A removable panel is needed for the lower front of a wafer grinder, where fitters reach in for filters and fixings; build 60 a year. From the middle of the access opening, which is 670 mm wide and 540 mm high with 15 mm corners, the surrounding 1.5 mm steel cover has M4 threads at 355 mm to each side and 170 mm above and below. The panel may stand up to 30 mm proud, must show no screw heads or raw edges that catch a sleeve, and carries nothing but its own weight and the odd knock from a knee.

A flat plate of this size would drum and show its cut edges, so the panel is a shallow tray of 1.5 mm DC01, laser cut, folded and powder coated. No press tool pays at 60 a year.

It is 730 × 580 mm and 20 mm deep, and laps the opening by 30 mm at the sides and 20 mm above and below. The two side walls turn in to 15 mm lips, which lie on the cover and take the four M4 screws. The screws sit down on these lips, and a driver reaches them through 8 mm holes in the face, just wide enough for a 7.6 mm button head.

The top and bottom walls stop 3.5 mm short of the cover, clear of the lips' bends. That leaves a narrow gap, which is acceptable because the panel need not seal. The sheet of the face weighs 0.73 × 0.58 × 0.0015 × 7850 = 5 kg, so one person can lift it off.

The part in build123d (millimetres):

```python
"""Service panel."""

import math
from dataclasses import dataclass, replace
from build123d import *

X, Y, Z = Vector(1, 0, 0), Vector(0, 1, 0), Vector(0, 0, 1)
CUT = Mode.SUBTRACT


def span(size, middle=0):
    return middle - size / 2, middle + size / 2


def grid(xs, ys, zs):
    """Every combination of the coordinates; each is a number or several."""
    xs, ys, zs = (v if isinstance(v, (tuple, list)) else [v] for v in (xs, ys, zs))
    return [(x, y, z) for x in xs for y in ys for z in zs]


def facing(origin, z_way, x_way=None):
    """The place at origin whose z axis points along z_way."""
    return Location(Plane(origin, x_way or (Y if abs(z_way.X) > 0.9 else X), z_way))


@dataclass(frozen=True)
class Screws:
    """A set of like screws, which gives the holes of both pieces and the places of the screws."""
    m: float
    length: float
    grip: float  # from the head's seat to the start of the thread
    seats: list
    out: Vector = None  # the way the heads look; up if left out
    sink: float = 0  # depth of the counterbore
    head: str = "Cap"
    nut: str = ""  # "Slot", "Clinch" or "Hex" where the thread isn't in the piece
    slot: Vector = None  # the way the profile's slot runs

    def places(self, depth=0):
        return [facing(seat, self.out or Z, self.slot) * Pos(0, 0, -depth) for seat in self.seats]

    def toward(self, way):
        """Those of the set that lie on one side of the origin."""
        return replace(self, seats=[s for s in self.seats if way.dot(Vector(s)) > 1])

    def diagonal(self):
        """Two opposite corners of a set of four, where the load is light."""
        return replace(self, seats=self.seats[::3])

    def at(self, *places):
        """The same set on each of several units that are placed alike."""
        turn = lambda way: way and (Rot(*places[0].orientation) * Pos(way)).position
        return replace(self, seats=[tuple((p * Pos(s)).position) for p in places for s in self.seats], out=turn(self.out or Z), slot=turn(self.slot))


CLEAR = {2: 2.4, 3: 3.4, 4: 4.5, 5: 5.5, 6: 6.6, 8: 9, 10: 11, 12: 13.5, 16: 17.5}
COUNTERBORE = {2: 4.4, 3: 6, 4: 8, 5: 10, 6: 11, 8: 15, 10: 18, 12: 20, 16: 26}
WIDTH = 1200
SIDE = WIDTH / 2
PROFILE = 60
POST_X = 550
FRAME_X = POST_X + PROFILE / 2
SKIN = 1.5  # sheet of all covers
BEND = 2 * SKIN  # outside radius of a fold
CORNER_GAP, RELIEF = 0.3, 0.5  # between the flanges of a corner; beyond the zone of a bend
COVER_DEEP, COVER_LIP, COVER_EDGE = SIDE - FRAME_X, 15, 10  # edge: from a cover's rim to its screws
SERVICE = (730, 580)
SKETCH_PLANE = {"x": Plane.YZ, "y": Plane.XZ, "z": Plane.XY}  # sketch coordinates: (y, z), (x, z), (x, y)
ALONG = {"x": X, "y": Y, "z": Z}


def pad(face, axis, ends, mode=Mode.ADD):
    """Extrudes a sketch between two coordinates on an axis."""
    extrude(Pos(ALONG[axis] * min(ends)) * (SKETCH_PLANE[axis] * face), abs(ends[1] - ends[0]), dir=ALONG[axis], mode=mode)


def outline(points, r=0):
    with BuildSketch(mode=Mode.PRIVATE) as sketch:
        Polygon(*points, align=None)
        if r:
            fillet(sketch.vertices(), r)
    return sketch.sketch


def oblong(us, vs, r=0):
    return outline([(min(us), min(vs)), (max(us), min(vs)), (max(us), max(vs)), (min(us), max(vs))], r)


def spun(*corners):
    """The solid of an outline of (diameter, z) corners about z."""
    return Solid.revolve(Face(Wire.make_polygon([(d / 2, 0, z) for d, z in corners])), 360, Axis.Z)


def turned(*corners, mode=Mode.ADD, at=(Location(),)):
    add([place * spun(*corners) for place in at], mode=mode)


def stairs(z, steps):
    """The corners of steps that start at z; each step is (diameter, the z where it ends)."""
    return [(d, level) for (d, end), start in zip(steps, [z, *(end for _, end in steps)]) for level in (start, end)]


def stepped(z, *steps, mode=Mode.ADD, at=(Location(),)):
    """A stepped shaft or bore."""
    turned((0, z), *stairs(z, steps), (0, steps[-1][1]), mode=mode, at=at)


def drill(*sets):
    """Clearance holes and counterbores."""
    for s in sets:
        stepped(-s.grip, (CLEAR[s.m], 0), *[(COUNTERBORE[s.m] + 2 * (s.head == "Sealing"), s.sink)] * bool(s.sink), mode=CUT, at=s.places())


def folded(corners, t, axis, ends, radii=None):
    """A bent sheet section. The corners lie on one face, the metal to their left; bends have an inside radius of t unless radii names them."""
    points = [Vector(*c) for c in corners]
    ways = [(b - a).normalized() for a, b in zip(points, points[1:])]
    edges, tips = [], []
    for offset in (0, t):
        start = last = points[0] + Z.cross(ways[0]) * offset
        for k, (a, b) in enumerate(zip(ways, ways[1:]), 1):
            turn = math.atan2(a.cross(b).Z, a.dot(b))
            hand, inside = math.copysign(1, turn), (radii or {}).get(k, t)
            radius = inside + t * (hand > 0)
            centre = points[k] - a * radius * math.tan(abs(turn) / 2) + Z.cross(a) * hand * radius
            arc = [centre - Z.cross(w) * (hand * radius - offset) for w in (a, (a + b).normalized(), b)]
            edges += [Edge.make_line(last, arc[0]), Edge.make_three_point_arc(*arc)]
            last = arc[2]
        tips.append((start, points[-1] + Z.cross(ways[-1]) * offset))
        edges.append(Edge.make_line(last, tips[-1][1]))
    pad(Face(Wire(edges + [Edge.make_line(a, b) for a, b in zip(*tips)])), axis, ends)


def tray(xs, ys, rims, lip=0):
    """A cover with closed corners and its face at z = COVER_DEEP. rims: where its sides and its ends stop; the sides may turn in to a lip."""
    (x0, x1), (y0, y1), top = xs, ys, COVER_DEEP
    sides = [(x1, rims[0]), (x1, top), (x0, top), (x0, rims[0])]
    folded([(x1 - lip, rims[0]), *sides, (x0 + lip, rims[0])] if lip else sides, SKIN, "y", (y0 + BEND, y1 - BEND))
    folded([(y1, rims[1]), (y1, top), (y0, top), (y0, rims[1])], SKIN, "x", (x0 + BEND, x1 - BEND))
    ears = [oblong(xs, wall) for wall in ((y0, y0 + SKIN), (y1 - SKIN, y1))]
    ears += [oblong(wall, (y0 + SKIN + CORNER_GAP, y1 - SKIN - CORNER_GAP)) for wall in ((x0, x0 + SKIN), (x1 - SKIN, x1))]
    pad(Sketch(ears), "z", (rims[1], top - BEND - RELIEF))


def cover_screws(width, height):
    return Screws(4, 8, SKIN, grid(span(width - 2 * COVER_EDGE), span(height - 240), SKIN), Z, COVER_DEEP, "Button")


def make_cover(width, height, screws=None):
    """A tray that stands on two return lips at z = 0; its screws are reached through holes in the face."""
    with BuildPart() as cover:
        tray(span(width), span(height), (0, BEND + RELIEF), COVER_LIP)
        drill(screws or cover_screws(width, height))
    return cover.part


result = make_cover(*SERVICE)
```
